Each driven wheel of an indoor robot slides on two upright pins under coil springs. This part holds the top of one spring. Heights are from the pin's upper shoulder.
- Pin: 16 mm diameter, with an M8 stud rising 32 mm from the shoulder; its first 2.5 mm is a relief.
- Spring: 30 mm inside, 35 outside. Its upper end must sit at 12 mm. It pushes with 78 N at rest and 97 N fully compressed.
- A plate with an 8.4 mm hole rests on the part at 16 mm, and a nut clamps it. With the plate off for service, the spring must stay held.
- A rubber ring, 16 × 28 × 5, is bonded underneath, level with the shoulder, as the wheel's upper stop. Worst load through ring and spring together: 270 N.
- Quantity: 1,200 a year.

The spring has to stay captive when the plate is lifted off, so the seat screws on to the pin itself. It is tapped M8 right through and turned down until it meets the shoulder, which sets the spring's height without measuring.

A 28 mm spigot, 12 long, enters the 30 mm spring with 1 mm of clearance all round. Its lower face also gives the rubber ring a flat 27 mm across to bond to. Above it, a flange 38 across and 4 thick covers the 35 mm coil and brings the top face to 16 mm for the plate. A 0.5 mm chamfer at the foot leads it into the coil.

All of it is round on one axis, so it is turned from 6061-T6 bar and tapped. The loads are small: about 13.5 mm of engaged M8 thread carries at most 270 N, besides the nut's clamping.

The part in CadQuery (millimetres):

```python
"""Spring seat. Screwed down the pin's stud to its shoulder, it holds the spring without the middle plate, and carries the upper buffer.
Here z = 0 is the flange's underside, 12 mm above the pin's shoulder."""

import cadquery as cq

MID_Z = 154
TYRE_D = 170
AXLE_Z = TYRE_D / 2
SHAFT_FLATS = 14
PIN_THREAD = 8
LEAD_IN = 0.5
CARRIER = (40, 132, 25)
CLAMP_GAP = 1
BUSH_PILOT = 13
BUSH_FLANGE = (37, 48, 6)
TRAVEL = 10
BUFFER_T = 5
SEAT_D = 28
SEAT_FLANGE = (38, 4)
CARRIER_Z = AXLE_Z - SHAFT_FLATS / 2 + CLAMP_GAP
CARRIER_TOP = CARRIER_Z + CARRIER[2]
SPRING_Z, SEAT_Z = CARRIER_TOP + BUSH_FLANGE[2], MID_Z - SEAT_FLANGE[1]
PIN_TOP = SPRING_Z + BUSH_PILOT + TRAVEL + BUFFER_T

seat = (
    cq.Workplane("XY")
    .circle(SEAT_D / 2)
    .extrude(-(SEAT_Z - PIN_TOP))
    .faces("<Z")
    .edges()
    .chamfer(LEAD_IN)
    .faces(">Z")
    .workplane()
    .circle(SEAT_FLANGE[0] / 2)
    .extrude(SEAT_FLANGE[1])
    .faces(">Z")
    .workplane()
    .hole(PIN_THREAD)
)

result = seat
```
